- Seals the place where a cable leaves a sealed electronics case on a spraying drone, which is hosed down daily.
- Datum: the circuit board's top face for heights, and its edge for distances outward.
- The plug and its wires need a space 16.6 mm wide, 10.4 mm high and 13 mm long, outward from the edge.
- The cable is 5.4 mm across. Its axis is 5.5 mm above the board.
- A foam gasket runs round the case; its squeezed top is 2.3 mm below the board's top face.
- The cover comes down from above. Its wall is 2 mm thick with its inner face 3 mm outside the board's edge, 2.5 mm higher up, and can be notched to suit.
- A pull on the cable must not draw the seal out.
- 6,000 a year: two to a drone.

The cover closes downward, so the seal has to be squeezed by that same movement. I mould a rubber hood that slips over the plug. Its flat underside rests on the gasket, and its sides lean in by 1°, so a notch in the cover wedges onto it. The notch is made 0.2 mm smaller all round than the boot.

A collar, 1 mm proud and 2.1 mm wide, sits just inside the cover's wall. A pull on the cable draws it against the wall, not through it.

The walls are 1.5 mm thick round the plug's space. Beyond that a 2.6 mm tail surrounds the cable with a 4.8 mm bore, 0.6 mm less than the cable, so the rubber stretches over it and grips. With a bore equal to the cable the rubber would have no squeeze, and water from the hose could creep in along it. The boot is threaded on before the plug is crimped, since the plug would not pass the bore.

EPDM stands water, sun and most spray mixes, and is soft enough for the cover's few small screws to close it.

The part in CadQuery (millimetres):

```python
"""Link boot. x runs across, y up and z outward from the board's edge; y = 0 lies 8.6 below the board's top face."""

import math
import cadquery as cq


def slope(angle):
    return math.tan(math.radians(angle))


DRAFT = 1
GASKET = 2
BOARD_Z = 7
BOARD_T = 1.6
RIM_Z = 5
COVER_Z, BOARD_TOP = RIM_Z + 0.65 * GASKET, BOARD_Z + BOARD_T
LINK_D = 5.4  # cables
BOOT_WALL = 1.5
BOOT_LIP = 1
BOOT_FLANGE = (0.2, 2.3)
BOOT_GRIP = 0.6  # the bore is this much smaller than the cable, to seal on it

wide, high, room, reach, bore, centre = 16.6, 10.4, 13, 15.6, LINK_D, 5.5


def port(z0, z1, grow=0):
    """A boot's section, from z0 to z1; it runs on below the cover's rim."""
    half, top = wide / 2 + BOOT_WALL + grow, BOARD_TOP + high + BOOT_WALL + grow
    foot = half + top * slope(DRAFT)
    return (
        cq.Workplane("XY", origin=(0, 0, z0))
        .polyline([(foot, -grow), (half, top), (-half, top), (-foot, -grow)])
        .close()
        .extrude(z1 - z0)
        .edges("|Z and >Y")
        .fillet(BOOT_WALL + grow)
    )


body = port(BOOT_FLANGE[0], reach).union(port(*BOOT_FLANGE, BOOT_LIP))

below_rim = cq.Workplane("XZ", origin=(0, COVER_Z, 0)).rect(60, 60).extrude(20)

room_low, room_top = BOARD_TOP - 0.4, BOARD_TOP + high
cavity = (
    cq.Workplane("XY", origin=(0, (room_low + room_top) / 2, 0))
    .rect(wide, room_top - room_low)
    .extrude(room)
    .edges("|Z")
    .fillet(0.5)
)

cable = (
    cq.Workplane("XY", origin=(0, BOARD_TOP + centre, 0))
    .circle((bore - BOOT_GRIP) / 2)
    .extrude(reach)
)

result = body.cut(below_rim).cut(cavity).cut(cable)
```
